The gear case on a floor robot's left wheel arm is open on its outer side; this part closes it and steadies the shafts. Distances run from the axle along the line of gear centres, heights from the wheel side of the case's floor.

- Case rim: at height 14.5 mm, a band round a 20.2 mm radius at the axle, 14 mm at the motor (51.6 mm) and 2.9 mm at each screw.
- Screws of 2.2 mm: on the line at −21.2 and 62.2 mm; at 26 mm, 16.5 mm to either side.
- Axle: acetal journal 7.85 mm across, passing through, 85 rpm. With the robot's full weight on this wheel it presses sideways with about 34 N.
- Gear pins: 2 mm, ending at height 16, at 21.6 and 36.6 mm.
- Gear tops: 14.1 mm at the axle and at 21.6 mm; 8.9 mm at 36.6 mm.
- The motor's pinion ends at 5.1 mm and must not creep off its shaft.
- Hair and grit must stay out. 100,000 a year.

Besides being a lid, this is the axle's second bearing. The journal is acetal, so I mould the cover in PA6, which runs well against it, and need no second bush. The 8.1 mm hole leaves 0.25 mm of play.

The plate is 1.6 mm thick and follows the case's rim, with four screw holes. The pins place it: the one at 21.6 mm fits a round hole of 2.05 mm, and the one at 36.6 mm a slot 0.3 mm longer than it is wide. Small errors in the pins' spacing then can't force the cover sideways.

Bosses on the inside stop each gear 0.2 mm above its top face. Two are only 0.2 mm high, and the one over the lower gear is 5.4 mm. A slim post reaches down to height 5.8 over the motor shaft and keeps the pinion on it.

The part in CadQuery (millimetres):

```python
"""Left arm cover."""

from math import acos, atan2, cos, degrees, hypot, radians, sin
import cadquery as cq


def polar(r, angle, about=(0, 0)):
    return (about[0] + r * cos(radians(angle)), about[1] + r * sin(radians(angle)))


DRAFT, STEEP = 1, 0.6
BIG, SMALL = 2.9, 2.2
CLEAR = {BIG: 3.4, SMALL: 2.6}
FINE = 0.5
COARSE = 0.8
PINION = 12
WHEEL_TEETH, AXLE_TEETH = 48, 42
STAGE, LAST_STAGE = FINE * (PINION + WHEEL_TEETH) / 2, COARSE * (PINION + AXLE_TEETH) / 2
TRAIN_ANGLE = 165
SECOND_AT, FIRST_AT, MOTOR_AT = (polar(LAST_STAGE + k * STAGE, TRAIN_ANGLE) for k in range(3))
CASE_H, LAYERS = 14.5, (2.2, 5.3, 9.1)
ARM_SCREWS = [polar(10.6, TRAIN_ANGLE, MOTOR_AT), *[polar(16.5, TRAIN_ANGLE + a, polar(26, TRAIN_ANGLE)) for a in (90, -90)], polar(21.2, -15)]
JOURNAL = 7.85


def belted(z, *circles):
    """The outline of a band laid round circles (centre, radius)."""
    outermost = [max(circles, key=lambda c: c[0][0] * cos(radians(a)) + c[0][1] * sin(radians(a)) + c[1]) for a in range(360)]
    circles = [c for k, c in enumerate(outermost) if c is not outermost[k - 1]]
    spans = list(zip(circles, circles[1:] + circles[:1]))
    ways = [degrees(atan2(b[1] - a[1], b[0] - a[0]) - acos((ra - rb) / hypot(b[0] - a[0], b[1] - a[1]))) for (a, ra), (b, rb) in spans]
    first, first_r = circles[0]
    plan = cq.Workplane("XY", origin=(0, 0, z)).moveTo(*polar(first_r, ways[-1], first))
    for k, ((a, ra), (b, rb)) in enumerate(spans):
        middle = ways[k - 1] + (ways[k] - ways[k - 1]) % 360 / 2
        plan = plan.threePointArc(polar(ra, middle, a), polar(ra, ways[k], a)).lineTo(*polar(rb, ways[k], b))
    return plan.close()


def boss(d, at, z, draft=0):
    """A round boss from the underside of the cover down to z; the draft narrows it on the way."""
    return cq.Workplane("YX", origin=(*at, CASE_H)).circle(d / 2).extrude(CASE_H - z, taper=draft)


openings = (
    cq.Workplane("XY", origin=(0, 0, 8))
    .pushPoints([FIRST_AT]).slot2D(0.3 + 2 * 1.03, 2 * 1.03, TRAIN_ANGLE)
    .pushPoints([SECOND_AT]).circle(2.05 / 2)
    .pushPoints([(0, 0)]).circle((JOURNAL + 0.25) / 2)
    .pushPoints(ARM_SCREWS).circle(CLEAR[SMALL] / 2)
    .extrude(CASE_H + 2 - 8)
)

cover = (
    belted(CASE_H, ((0, 0), 20.2), (MOTOR_AT, 14), *[(at, 2.9) for at in ARM_SCREWS])
    .extrude(1.6)
    .union(boss(4.3, FIRST_AT, LAYERS[2], DRAFT))
    .union(boss(4.3, SECOND_AT, CASE_H - 0.2))
    .union(boss(11, (0, 0), CASE_H - 0.2))
    .union(boss(3.2, MOTOR_AT, 5.8, STEEP))  # keeps the pinion on its shaft
    .cut(openings)
)

result = cover
```
